An aluminium gear cover on a robot's wrist has a round inspection hole, 56 across, over the end of the motor's pinion. Design the cap that closes it.

The hole lies in the floor of a machined recess, 91 across and 6 deep. Round the hole the cover has a solid boss, 17 thick behind the recess. The cover's surface round the recess is flat, and the cap may stand at most 3 above it. The pinion ends 20 below the recess floor.

Grease lies behind the cap, without pressure to speak of. Outside there is hosing, dust and an occasional bump against a fixture. The cap comes off at services, so it must stand being removed many times. 100 a year.

A disc that fills the recess does the job, with two threads to jack it off by. I turn it from C45 bar, 90 across and 7 thick, so it drops into the 91 recess and stands only 1 above the cover. A bump then meets almost no edge, and steel stands up to knocks and repeated removal.

It overlaps the hole by 17 all round. In the middle of that ring, on a 74 circle, are six countersunk M5 screws. They are 37 mm apart, close enough for such a stiff disc to press evenly on a film of sealant, and nothing stands out from the face.

The M5 x 16 screws pass the 7 mm disc and have 9 left for the aluminium. That is nearly twice their diameter, and the 17 mm boss has room for it. The edges get a 0.5 chamfer, the holes are drilled in a jig, and the cap is painted.

By its edge, the cap can't be lifted at a service without harm to the cover. Sealant holds it down, the gap round it is 0.5, and of the 1 that stands out, half is chamfer, so a lever finds no hold. So two M5 threads go right through the disc, opposite each other on the 74 circle and midway between screws. Two of its own screws, turned into them, press on the boss and jack the cap off. The threads end on the boss, outside the hole, so the sealant still closes the ring within them. They are masked from the paint and filled with grease, so that they don't rust under the hosing.

The model, in build123d:

```python
"""Pinion cap."""

import math
from typing import NamedTuple
from build123d import *

LEAD_IN = 0.8                # chamfer on seats and spigots
REAMER_ROOM = 0.5            # drilled beyond a reamed hole
PITCH = {3: 0.5, 4: 0.7, 5: 0.8, 6: 1, 8: 1.25, 10: 1.5, 12: 1.75, 16: 2, 20: 2.5}
FINE_PITCH = 1.5             # of fine threads
TAP_DRILL = {3: 2.5, 4: 3.3, 5: 4.2, 6: 5, 8: 6.8, 10: 8.5, 12: 10.2, 16: 14, 20: 17.5}
CLEARANCE = {3: 3.4, 4: 4.5, 5: 5.5, 6: 6.6, 8: 9, 10: 11, 12: 13.5, 16: 17.5}
COUNTERBORE = {5: 10, 6: 11, 8: 15, 10: 18, 12: 20, 16: 26}
COUNTERSINK = 2.24           # ISO 10642 head, times the thread
X = Vector(1, 0, 0)
Z = Vector(0, 0, 1)


def frame(at, out, x=None):
    """A place whose z points along out."""
    return Location(Plane(origin=at, x_dir=x or (Z if abs(out.X) > 0.99 else X), z_dir=out))


def point(place, *p):
    return (place * Location(Vector(*p))).position


def heading(place, way):
    return point(place, way) - place.position


def polar(r, angle, z=0):
    return Vector(r * math.cos(math.radians(angle)), r * math.sin(math.radians(angle)), z)


def ring(circle, count, z=0, start=0):
    """Even spots on a bolt circle."""
    return [polar(circle / 2, start + 360 * k / count, z) for k in range(count)]


def outline(corners):
    """A face through corners (u, v) or (u, v, radius)."""
    spots, runs = [Vector(c[0], c[1]) for c in corners], []
    for k, c in enumerate(corners):
        p = spots[k]
        if len(c) < 3:
            runs.append([p])
            continue
        a, b = (spots[k - 1] - p).normalized(), (spots[(k + 1) % len(spots)] - p).normalized()
        half = math.acos(a.dot(b)) / 2
        leg, crown = c[2] / math.tan(half), c[2] / math.sin(half) - c[2]
        runs.append([p + a * leg, p + (a + b).normalized() * crown, p + b * leg])
    edges = []
    for run, following in zip(runs, runs[1:] + runs[:1]):
        edges += [Edge.make_three_point_arc(*run)] if len(run) == 3 else []
        edges.append(Edge.make_line(run[-1], following[0]))
    face = Face(Wire(edges))
    return face if face.normal_at().Z > 0 else -face


def turned(profile, place=Location()):
    """A profile of (r, z) or (r, z, fillet) revolved about the z of place."""
    with BuildPart() as part:
        revolve(Plane.XZ * outline(profile), Axis.Z)
    return place * part.part


def broken(profile, size=LEAD_IN, within=1000, sharp=()):
    """The profile, anticlockwise, with a chamfer on each square outside corner within that radius."""
    out = []
    for before, p, after in zip(profile[-1:] + profile, profile, profile[1:] + profile[:1]):
        a, b = Vector(*before) - Vector(*p), Vector(*after) - Vector(*p)
        if 0 < p[0] < within and p not in sharp and abs(a.dot(b)) < 1e-6 and b.cross(a).Z > 0 and min(a.length, b.length) > 2.2 * size:
            out += [(p[0] + v.X * size, p[1] + v.Y * size) for v in (a.normalized(), b.normalized())]
        else:
            out.append(p)
    return out


class Holes(NamedTuple):
    """Like holes, drilled from spots along way. A counterbore rises behind the spot."""
    spots: list
    way: Vector
    d: float
    depth: float
    thread: float = 0        # tapped so deep
    counterbore: tuple = ()  # diameter, height
    countersink: float = 0
    through: bool = False
    reamed: bool = False
    fine: bool = False

    @property
    def pitch(self):
        return FINE_PITCH if self.fine else PITCH[self.d]

    @property
    def tap_drill(self):
        return self.d - FINE_PITCH if self.fine else TAP_DRILL[self.d]

    def solids(self):
        r = self.d / 2
        if self.thread and not self.through:
            core = self.tap_drill / 2
            wall = [(r, 0), (r, -self.thread), (core, -self.thread), (core, -self.depth)]
        elif self.reamed and not self.through:
            wall = [(r, 0), (r, -self.depth), (r - 0.1, -self.depth), (r - 0.1, -self.depth - REAMER_ROOM)]
        else:
            wall = [(r, 0), (r, -self.depth)]
        if self.countersink:
            mouth = [(0, 1), (self.countersink / 2, 1), (self.countersink / 2, 0), (r, r - self.countersink / 2)]
        elif self.counterbore:
            mouth = [(0, self.counterbore[1]), (self.counterbore[0] / 2, self.counterbore[1]), (self.counterbore[0] / 2, 0), (r, 0)]
        else:
            mouth = [(0, 1), (r, 1)]
        cutter = turned(mouth + wall[1:] + [(0, wall[-1][1])])
        return [place * cutter for place in self.places()]

    def places(self):
        return [frame(p, -self.way, Plane(p, z_dir=self.way).x_dir) for p in self.spots]

    def listed(self):
        return [{"male": False, "d": self.d, "pitch": self.pitch, "from": p, "to": p + self.way * self.thread} for p in self.spots]


def tapped(spots, way, d, length, wall=0):
    """Tapped holes for screws that go in by length; through, if the wall is given."""
    if wall:
        return Holes(spots, way, d, wall + 1, wall, through=True)
    return Holes(spots, way, d, length + 5 * PITCH[d], length + 2 * PITCH[d])


class Screws(NamedTuple):
    """Like screws. Their heads bear at spots, and they pass through grip before their thread holds."""
    d: int
    length: int
    grip: float
    spots: list
    way: Vector = -Z
    sunk: float = 0          # height of the counterbore
    flush: bool = False      # countersunk

    def at(self, place):
        return self._replace(spots=[point(place, p) for p in self.spots], way=heading(place, self.way))

    def holes(self, depth=None):
        return Holes(self.spots, self.way, CLEARANCE[self.d], (depth or self.grip) + 1, through=True,
                     counterbore=(COUNTERBORE[self.d], self.sunk) if self.sunk else (), countersink=COUNTERSINK * self.d * self.flush)

    def threads(self, wall=0):
        return tapped([p + self.way * self.grip for p in self.spots], self.way, self.d, self.length - self.grip, wall)

    @property
    def name(self):
        return f"{'Flush screw' if self.flush else 'Screw'} M{self.d}x{self.length}"


def cutters(features, *stock):
    return [solid for feature in features for solid in feature.solids(*stock)]


CAP_THICK = 7
PINION_CAP_D = 90
PINION_CAP_SCREWS = Screws(5, 16, CAP_THICK, ring(74, 6, CAP_THICK), flush=True)
PINION_CAP_JACKS = tapped(ring(74, 2, CAP_THICK, 30), -Z, 5, 0, CAP_THICK)       # two of its screws, turned in here, jack it off the boss
PINION_CAP_PROFILE = broken([(0, 0), (PINION_CAP_D / 2, 0), (PINION_CAP_D / 2, CAP_THICK), (0, CAP_THICK)], 0.5)
profile = PINION_CAP_PROFILE
holes = [PINION_CAP_SCREWS.holes(), PINION_CAP_JACKS]

with BuildPart() as part:
    add(turned(profile))
    add(cutters(holes), mode=Mode.SUBTRACT)

result = part.part
```
